A finger sets an optical iris by pushing this part round its rim. Radii are from the iris's axis. The inner end screws into an M2 hole that runs through an aluminium rim from 21.75 to 23.5 mm, and it gets there through a slot 2.1 mm wide in the body's wall, between 23.55 and 24.5 mm. The slot's ends stop the travel, and a user may then push with 25 N at the very tip. The holder around the body reaches out to 31.5 mm; the finger needs at least 5 mm beyond that, and nothing may pass 40.5 mm. Hands and alcohol touch it daily, it must unscrew for service, and the year's need is 5,000.

The thread's root decides the material. The tip is at 38.4 mm, so 25 N there makes the stop react with 39 N at 24.5 mm. That leaves 25 × 14.9 − 39.2 × 1 = 333 N mm where the thread leaves the rim. On a 1.51 mm root this is 990 MPa, too much for soft stainless steel. Hardened 420 yields at about 1,300 MPa and stands up to hands and alcohol.

The lever is turned from 3 mm bar, and its M2 thread is rolled before hardening. Heading won't do: the knob would take 16 mm of 1.74 mm wire, over nine diameters. The shank keeps the thread blank's 1.74 mm, so it passes the slot freely. The thread is 2 mm long and ends at the rim's outer face, where its run-out wedges in the hole and locks the lever without a collar. The tip is chamfered to find the hole.

The knob is 3 mm across and 5.5 mm long, with rounded edges. It lies wholly outside the holder and gives the finger 6.9 mm beyond it.

CAD program (FreeCAD, mm):

```python
"""Lever. Along z, from the threaded tip to the knob. Like a stud, it tightens on its thread's run-out."""

import FreeCAD as App
import Part
from FreeCAD import Vector

MOUTH_D = 47.1
RING_D = MOUTH_D - 0.1  # runs dry in the mouth, so that nothing creeps onto the blades
THREAD_D, THREAD_PITCH = 2, 0.4  # M2 for the lever
SHANK_D = THREAD_D - 0.65 * THREAD_PITCH  # the blank that the thread is rolled from
KNOB_D, KNOB_L, KNOB_EDGE = 3, 5.5, 0.4
LEVER_TIP_R, LEVER_END_R = 21.5, 38.4
LEVER_L = LEVER_END_R - LEVER_TIP_R
THREAD_L = RING_D / 2 - LEVER_TIP_R  # its tapered run-out wedges in the mouth of the ring's hole
TIP_CHAMFER, SHOULDER_EDGE = 0.35, 0.2


def edges_at(shape, z):
    """The edges centred at height z."""
    return [e for e in shape.Edges if abs(e.CenterOfMass.z - z) < 1e-4]


thread = Part.makeCylinder(THREAD_D / 2, THREAD_L)
thread = thread.makeChamfer(TIP_CHAMFER, edges_at(thread, 0))
shank = Part.makeCylinder(SHANK_D / 2, LEVER_L - KNOB_L - THREAD_L, Vector(0, 0, THREAD_L))
knob = Part.makeCylinder(KNOB_D / 2, KNOB_L, Vector(0, 0, LEVER_L - KNOB_L))

lever = thread.multiFuse([shank, knob]).removeSplitter()
lever = lever.makeFillet(KNOB_EDGE, edges_at(lever, LEVER_L))
lever = lever.makeFillet(SHOULDER_EDGE, edges_at(lever, LEVER_L - KNOB_L))

result = lever
Part.show(result)
```
